A ball screw runs in a pair of angular-contact bearings in an aluminium seat. This part holds the bearings' outer rings in the seat. 600 a year.

Measured from the seat's front face:
- The outer ring is 28 mm across and its face lies 2 mm below the seat's face.
- The inner ring reaches 17.1 mm across and turns, as does a 16 mm sleeve in front of it. Neither may be touched.
- A turning shaft nut, 19 mm across flats, starts 5 mm in front of the seat.
- The seat has four M4 threads, 8.5 mm deep, on a 37 mm circle at 45° to its sides. It is 48 mm wide.
- Thrust on the rings: up to 3,000 N when the axis runs into its stop.
- Indoors, light dust.

The cap must press on the outer ring only, and must surely reach it. A spigot 27.9 mm across and 2.5 mm long enters the bore. The ring lies 2 mm down, so the flange stays 0.5 mm off the seat and the screws' force goes into the bearing.

The 23 mm bore leaves 3.5 mm round the sleeve and keeps clear of the inner ring. The flange is 46 mm across and 4 mm thick; with the 0.5 mm gap it ends 0.5 mm short of the shaft nut.

Thrust of 3,000 N is 750 N a screw. The screws must clamp harder than that, or the rings shift: tightened to 1 N m, with threadlocker, each gives about 1,250 N, 5,000 N in all. An M4's usual 3 N m would put some 15,000 N on the rings and bring the flange near yield, about 290 MPa. At 1 N m and with the thrust on top, at most 8,000 N x 4.55 mm bends the flange at the spigot's root, over a section of 88 x 4 mm: about 155 MPa, half the yield strength of C45 steel.

It is a round part, so it is turned from bar; the four 4.5 mm holes are drilled in a jig. Blackening guards against rust and hardly changes the fit. Both outer end rims have 0.5 mm chamfers, so the spigot enters easily.

The model, in build123d:

```python
"""Bearing cap. z = 0 is the flange's outer face and the spigot points up; the seat's front face lies at z = 4.5."""

from math import cos, radians, sin
from build123d import *

CLEARANCE = {3: 3.4, 4: 4.5, 5: 5.5, 6: 6.6}
LEAD_IN = 0.5
FIXED_D = 28
MAIN_SEAT_S = 62
FIXED_S = 64
CAP_D = 46
CAP_T = 4
CAP_GAP = 0.5
CAP_BORE = 23
CAP_CIRCLE = 37
CAP_SPIGOT = FIXED_S - MAIN_SEAT_S + CAP_GAP
CAP_SPIGOT_D = FIXED_D - 0.1
CAP_HOLES = [(CAP_CIRCLE / 2 * cos(radians(a)), CAP_CIRCLE / 2 * sin(radians(a))) for a in (45, 135, 225, 315)]
ON_END = (Align.CENTER, Align.CENTER, Align.MIN)

with BuildPart() as cap:
    Cylinder(CAP_D / 2, CAP_T, align=ON_END)
    Cylinder(CAP_SPIGOT_D / 2, CAP_T + CAP_SPIGOT, align=ON_END)
    rims = cap.edges().filter_by(GeomType.CIRCLE).sort_by(Axis.Z)
    chamfer([rims[0], rims[-1]], LEAD_IN)
    Hole(CAP_BORE / 2)
    with Locations(*CAP_HOLES):
        Hole(CLEARANCE[4] / 2)

result = cap.part
```
